A glass loader swings its arms from flat to 7° past upright by cranks, and this rod joins one crank to a lever on the arms' beam. Its two pins are parallel, 875 mm apart and 35 mm in diameter, each with a bronze bush 42 mm outside; collar and circlip leave 21 mm along each pin. At the start of a lift the rod is pulled with up to 34 kN, and with the glass past upright it is pushed with up to 20 kN, always moving slowly; 160 rods a year are needed.

Pull decides the eyes and push decides the thickness. The rod is S355 plate, 19.05 mm thick and 80 mm wide throughout, with round ends. Beside a 42 mm bore 38 mm of width remains, or 724 mm², so 34 kN gives 47 MPa. That is low enough for a part loaded at every sheet.

Under push it would buckle the thin way. With pinned ends that takes π² x 206 000 x 46 100 / 875² = 122 kN, six times the load.

The plate's thickness leaves 1 mm at each side between collar and circlip, room for the bushes to stand proud and take the rubbing. Outline and both bores are milled, so that the 875 mm between them holds: a pair of rods with unequal lengths would twist the beam.

CAD program (CadQuery, mm):

```python
"""Tilt rod."""

import cadquery as cq

T19 = 19.05
ROD_L = 875
TILT_BUSH_D = 42
EYE_R = 40

result = (
    cq.Workplane("XZ", origin=(ROD_L / 2, 0, 0))
    .slot2D(ROD_L + 2 * EYE_R, 2 * EYE_R)
    .pushPoints([(-ROD_L / 2, 0), (ROD_L / 2, 0)])
    .circle(TILT_BUSH_D / 2)
    .extrude(T19 / 2, both=True)
)
```
